Each hinge of an incubator's glass door is clamped through the glass by two M4 screws. Design what they screw into on the chamber side. There are two hinges to a door: 4,000 a year.

Datum: midway between the screws, which are 15 mm above and below it. The part bears on a rubber cushion, 18 mm wide and 50 mm high, centred on the datum. Toughened glass lies under the cushion, so the pressure must be spread evenly. The screws are 14 mm long under the head, and 8.5 mm of that is used up before they reach your part.

To one side, the chamber's soft seal begins 12 mm from the datum. The hinge puts up to 100 N across each screw. The place is wet with condensate at 37 °C and is wiped with ethanol. Nobody can hold loose nuts there while the glass is being fitted.

One plate with two threads replaces two loose nuts and spreads their pull over the cushion. It is laser cut from stainless 304, which withstands the condensate, then drilled, tapped M4 and tumbled.

Its outline is the cushion's, 18 x 50 mm. A smaller plate would press the rubber unevenly onto the glass. A wider one would come nearer to the chamber's seal, which is now 3 mm away. The corners are rounded to 3 mm, because hands and cloths pass here.

It is 5 mm thick. That gives seven turns of M4 thread, ample for 100 N, and keeps the plate stiff between the screws. The screws have 5.5 mm left when they reach it, so they fill the thread and stand out by only 0.5 mm.

The part in CadQuery (millimetres):

```python
"""Glass nut plate."""

import cadquery as cq

PAD = (18, 50)
GLASS_SCREWS = (-15, 15)
NUT_T = 5

d = 4
radius = 3

result = (
    cq.Workplane("XY")
    .rect(*PAD)
    .extrude(NUT_T)
    .edges("|Z")
    .fillet(radius)
    .faces(">Z")
    .workplane(origin=(0, 0, NUT_T))
    .pushPoints([(0, v) for v in GLASS_SCREWS])
    .hole(d)
)
```
